Between the two stages of a small planetary reducer, this gear takes the torque of the first carrier and drives the second stage's planets. Peak torque is 12 N m, under braking, in both directions.

Datum: the carrier's front face. The three planets have 14 teeth, module 1, 20°, shift 0.3, on a 16 mm radius, and lie 1.3 to 11.3 mm in front of it. The next plate begins at 11.5 mm. A thrust washer with a 21 mm bore lies against the carrier. Behind the datum the carrier is 6 mm thick, with 17 slots of module 1 tooth form between diameters of 16.2 and 18.3. The gear must stay fixed in it. Ratio 63/17 with a 46-tooth ring. 1,500 a year, greased for life.

The ratio with a 46-tooth ring asks for 17 teeth, and a shift of 0.25 brings the mesh to the 16 mm centre distance. The carrier's slots have the same count and form, so I let the gear's own teeth run on into it. One hobbing pass then cuts both gear and spline, and the flanks carry the torque where a plain press fit would rely on friction.

The toothed front is 11 mm long and 19.5 mm across, which passes the washer's 21 mm bore and ends 0.5 mm short of the next plate. It covers 9.7 mm of the planets' face.

Over the last 6 mm the tips are cut down to 18.32 mm, a light press in the carrier's 18.3. The step between the two diameters stops it at the carrier's face. The piece is solid, in 16MnCr5, case-hardened to 60 HRC, and ground on the spline tips.

The part in build123d (millimetres):

```python
"""Carrier sun. z runs rearward from the gear's front end; the datum, the carrier's front face, is at z = 11."""

import math
from build123d import *

MODULE = 1
SUN_TEETH = 17
SUN_SHIFT = 0.25
BACKLASH = 0.08
SUN_W = 11
PRESS = 0.02
CARRIER_D = 43
CARRIER_T = 6
SPLINE_D = 18.3
SUN_D = MODULE * (SUN_TEETH + 2 + 2 * SUN_SHIFT)
CARRIER_SUN = [(0, 0), (SUN_D, 0), (SUN_D, SUN_W), (SPLINE_D + PRESS, SUN_W), (SPLINE_D + PRESS, SUN_W + CARRIER_T, 0.5), (0, SUN_W + CARRIER_T)]


def polar(r, angle, centre=(0, 0)):
    return centre[0] + r * math.cos(math.radians(angle)), centre[1] + r * math.sin(math.radians(angle))


def toward(a, b, length):
    k = length / math.dist(a, b)
    return a[0] + k * (b[0] - a[0]), a[1] + k * (b[1] - a[1])


def broken(outline):
    """Radius and z of each corner of a turned outline, with its chamfers."""
    corners, points = [(p[0] / 2, p[1]) for p in outline], []
    for k, (corner, p) in enumerate(zip(corners, outline)):
        points += [toward(corner, corners[k - 1], p[2]), toward(corner, corners[(k + 1) % len(corners)], p[2])] if len(p) > 2 else [corner]
    return points


def half_section(outline):
    with BuildSketch(Plane.XZ) as sketch:
        Polygon(*broken(outline), align=None)
    return sketch.sketch


def gear_outline(teeth, shift, backlash, tip_d, foot_d=None):
    """Involute teeth of 20 degrees with one tooth on +x. Roots are round, or flat at foot_d."""
    alpha = math.radians(20)
    base, step = MODULE * teeth / 2 * math.cos(alpha), 360 / teeth
    involute = lambda a: math.tan(a) - a
    half = lambda r: math.degrees((math.pi / 2 + 2 * shift * math.tan(alpha) - backlash / MODULE) / teeth + involute(alpha) - involute(math.acos(base / r)))
    foot, tip, root = (foot_d / 2 if foot_d else base + 0.02), tip_d / 2, (foot_d / 2 if foot_d else MODULE * (teeth / 2 + shift - 1.25))
    flank_radii = (foot, 0.6 * foot + 0.4 * tip, tip)
    with BuildSketch() as sketch:
        with BuildLine():
            for at in (k * step for k in range(teeth)):
                ThreePointArc(*(polar(r, at - half(r)) for r in flank_radii))
                Line(polar(tip, at - half(tip)), polar(tip, at + half(tip)))
                ThreePointArc(*(polar(r, at + half(r)) for r in flank_radii[::-1]))
                ThreePointArc(polar(foot, at + half(foot)), polar(root, at + step / 2), polar(foot, at + step - half(foot)))
        make_face()
    return sketch.sketch


with BuildPart() as sun:
    extrude(gear_outline(SUN_TEETH, SUN_SHIFT, BACKLASH, SUN_D), SUN_W + CARRIER_T)
    revolve(half_section([(0, 0), (CARRIER_D, 0), (CARRIER_D, SUN_W), *CARRIER_SUN[3:]]), Axis.Z, mode=Mode.INTERSECT)

result = sun.part
```
